A tray of reagent troughs is set down by hand on a lift's deck, many times a day and often without looking. Two pins in the deck must lead it into place.

Datum: the deck's top face, and the pin's axis.

- Deck: aluminium, 12 thick, with a reamed through hole of 3.98 and a 0.4 chamfer at its mouth.
- Tray: its foot is 1 mm sheet lying on the deck. Its edge runs 3 outside the axis, with a round notch of 12.4 about the axis.
- It may arrive 4 mm out of place.
- Troughs hang above: keep below 9 within 6 of the axis.
- The tray is lifted off straight, without sticking.
- Spilt salt solutions; a hand's push sideways.

The machines take 200 of these a year.

The tray may land 4 mm off, so most of the pin is a cone. It narrows from 12 mm to 3 mm at its tip, 8 mm above the deck and 1 mm below the troughs. The notch's edge still finds the slope when it is up to 6.2 − 1.5 = 4.7 mm out.

Only the lowest 1 mm is cylindrical, as high as the tray's sheet is thick. There the 12 mm diameter leaves 0.2 mm to the notch, which sets the tray's place. One millimetre of lift frees it, so it can't stick.

The 4 mm shank is 8 mm long and pressed into the 3.98 mm hole. The broad collar rests on the deck and takes a sideways push. The shank's end is chamfered so that it starts straight.

It is turned from 304 bar, shank first, then held by the shank for the cone, and passivated against the salts.

CAD program (FreeCAD, mm):

```python
"""Dowel that leads the tray into place."""

import FreeCAD as App
import Part
from FreeCAD import Vector

TIP_CHAMFER = 0.3
SKIN = 1
PIN_D, PIN_TIP, PIN_H, PIN_SHANK, PIN_L = 12, 3, 8, 4, 8  # tapered, so that the tray slides home


def turned(*profile):
    """A half section as (radius, z) points, for revolving about z."""
    points = [Vector(x, 0, z) for x, z in profile]
    return Part.Face(Part.makePolygon(points + [points[0]]))


r, c = PIN_SHANK / 2, TIP_CHAMFER
section = turned((0, -PIN_L), (r - c, -PIN_L), (r, c - PIN_L), (r, 0), (PIN_D / 2, 0), (PIN_D / 2, SKIN), (PIN_TIP / 2, PIN_H), (0, PIN_H))
pin = section.revolve(Vector(0, 0, 0), Vector(0, 0, 1), 360)

result = pin
Part.show(result)
```
